- Lets a finger work a tiny slide switch inside a toy quadcopter's hub.
- Datum: the middle of the switch knob's tip, +x toward the switch.
- Knob: 1.3 mm wide, 0.7 mm high, 1.5 mm long. It moves 1.5 mm sideways and clicks at both ends.
- The hub's round wall, 1.1 mm thick, lies outside the knob. In the middle of the notch its inner face is at x 0.1 and its outer face at x -1.0; just beside the notch the inner face has curved to about x 0.3. It has a notch 4.9 mm wide and 1.8 mm high, centred on the knob's travel. The notch's top is 0.4 mm above the knob's middle and is closed by a cover.
- It goes on before the board is lowered into the hub, and must not drop out in use.
- 100,000 a year.

The knob ends inside the wall, so something has to carry the finger's push through the notch. At this size PA6 suits: it slides well, and thin sections do not snap.

A fork 1.25 mm wide grips the 1.3 mm knob by 0.05 mm, with nearly 0.8 mm of material at each side and 0.75 mm below. The body is therefore 2.8 mm wide. With 1.5 mm of travel it needs 4.3 mm of the 4.9 mm notch. A finger piece 1.3 mm wide ends at x -1.7, 0.7 mm proud of the wall.

Inside the wall a 4.6 mm flange keeps it in. At either end of travel the flange overlaps the wall by 0.6 mm on one side. In mid-travel it is narrower than the notch, and only the fork's grip holds. I accept that, because the switch rests at its ends.

The model, in CadQuery:

```python
"""Slider. It forks round the switch's short knob and reaches out through the seam; its flange keeps it inside the hub's wall. The origin is at the knob's tip."""

import cadquery as cq

SWITCH_X = -18.6
SWITCH_BODY = (2.6, 6.7, 1.4)
KNOB, KNOB_OUT, KNOB_GRIP = (1.3, 0.7), 1.5, 0.05
SLIDER_TIP, SLIDER_WALL, SLIDER_FLANGE_W = -23.1, 0.75, 4.6

back, tip, height = KNOB_OUT - 0.15, SLIDER_TIP - SWITCH_X + SWITCH_BODY[0] / 2 + KNOB_OUT, KNOB[1] + SLIDER_WALL
top = cq.Workplane("XY", origin=(0, 0, KNOB[1] / 2))

flange = top.center(back - SLIDER_WALL / 2, 0).rect(SLIDER_WALL, SLIDER_FLANGE_W).extrude(-height)
fork = (
    top.center((back - SLIDER_WALL) / 2, 0)
    .rect(back + SLIDER_WALL, KNOB[0] + 2 * SLIDER_WALL)
    .extrude(-height)
)
arm = (
    top.center((back + tip) / 2, SLIDER_WALL)
    .rect(back - tip, KNOB[0])
    .extrude(-height)
    .edges("|Z and <X")
    .fillet(0.3)
)
knob = cq.Workplane("XY").box(KNOB_OUT, KNOB[0] - KNOB_GRIP, KNOB[1], centered=(False, True, True))

result = flange.union(fork).union(arm).cut(knob)
```
